- This piece stops the mouth of a centrifuge bottle under a separate screw cap and carries the seal. Quantity: 20,000 a year.
- Heights are from the bottle's faced lip, up positive.
- Mouth: 35 mm bore with a 0.5 mm lead-in. The lip is flat from 36 to 43.6 mm across.
- Cap: its flat ceiling presses down at +3.6 mm and turns while this piece stands still. Its thread crests leave a 44.5 mm passage.
- Seal: a stock silicone O-ring, 35 x 2 mm, to be squeezed 15 to 25 % against the lip whatever the torque, and to stay on this piece when it is lifted out.
- In the spin, liquid pushes up with 540 N, centred 11.5 mm off the axis, while the closure's weight presses down with 1.8 kN.
- Lifted out by gloved fingers.
- Touches the sample; washed, and steamed at 121 °C.

The squeeze must not depend on torque, so a hard stop sets it. The O-ring sits in a face groove 1.55 mm deep, which gives 22 %, and a land about 1.1 mm wide outside it lands on the lip. The groove starts at 36.5 mm, so the ring stays on the flat even when the plug takes up its 0.25 mm of side play. Its inner wall leans by 10 degrees and holds the stretched ring.

The spigot starts at 34.5 mm and tapers by 3 degrees over 5 mm, with a rounded end that finds the mouth.

The floor is 3 mm thick against the liquid. Two hollows above it keep the walls thin for moulding. The 1.8 mm bar between them ends flush with the flange, so it props the floor against the cap and gives the fingers a grip.

Unfilled polypropylene bears steam and sample, and it is flexible enough for the leaning groove to be pushed off the injection mould.

CAD program (CadQuery, mm):

```python
"""Plug. A conical cup under a flange; z = 0 is the face that lands on the lip, outside the O-ring's groove."""

from math import radians, tan
import cadquery as cq

PLAY = 0.25  # a side, between mouldings
DRAFT = 0.5
MOUTH_D = 35
LEAD_IN = 0.5
GLAND = 1.55  # depth of the groove: 22 % squeeze once the plug has landed
GROOVE_W = 2.4  # 80 % full
GROOVE_D = MOUTH_D + 2 * (LEAD_IN + PLAY)  # inner edge: over the flat of the lip wherever the plug sits
DOVETAIL = 10  # the inner wall leans in and keeps the stretched ring
GROOVE_R = 0.25
FLANGE_D = 43.5  # passes the crests of the cap's thread
FLANGE_T = 3.6
PLUG_D = MOUTH_D - 2 * PLAY
PLUG_WALL = 2.5
PLUG_FLOOR = 3  # bears the sample in an angle rotor
FLOOR_R = 1.2
PLUG_REACH = 5  # into the mouth
PLUG_TAPER = 3
BAR_T = 1.8  # finger bar


def round_corners(sketch, *corners):
    """Rounds each corner, given as (x, y, radius)."""
    for x, y, radius in corners:
        sketch = sketch.vertices(cq.selectors.NearestToPointSelector((x, y, 0))).fillet(radius).reset()
    return sketch


flange, cone, lean = FLANGE_D / 2, PLUG_D / 2, tan(radians(DRAFT))
inner, outer = GROOVE_D / 2, GROOVE_D / 2 + GROOVE_W
root, tip = inner - GLAND * tan(radians(DOVETAIL)), cone - PLUG_REACH * tan(radians(PLUG_TAPER))
half = cq.Sketch().polygon([
    (0, -PLUG_REACH), (tip, -PLUG_REACH), (cone, 0), (inner, 0), (root, GLAND), (outer, GLAND), (outer, 0),
    (flange - FLANGE_T * lean, 0), (flange, FLANGE_T), (0, FLANGE_T), (0, -PLUG_REACH),
])
half = round_corners(half, (tip, -PLUG_REACH, PLUG_WALL), (cone, 0, GROOVE_R), (inner, 0, GROOVE_R), (root, GLAND, GROOVE_R), (outer, GLAND, GROOVE_R))
plug = cq.Workplane("XZ").placeSketch(half).revolve(360, (0, 0, 0), (0, 1, 0))

# Two finger hollows; the bar between them props the floor against the cap
hollows = (
    cq.Sketch()
    .circle(cone - PLUG_WALL)
    .rect(PLUG_D, BAR_T, mode="s")
    .vertices()
    .fillet(PLUG_WALL)
    .reset()
)
floor = PLUG_FLOOR - PLUG_REACH
plug = (
    plug.copyWorkplane(cq.Workplane("XY", origin=(0, 0, FLANGE_T)))
    .placeSketch(hollows)
    .cutBlind(floor - FLANGE_T, taper=2 * DRAFT)
    .edges(cq.selectors.BoxSelector((-cone, -cone, floor - 0.1), (cone, cone, floor + 0.1), boundingbox=True))
    .fillet(FLOOR_R)
)

result = plug
```
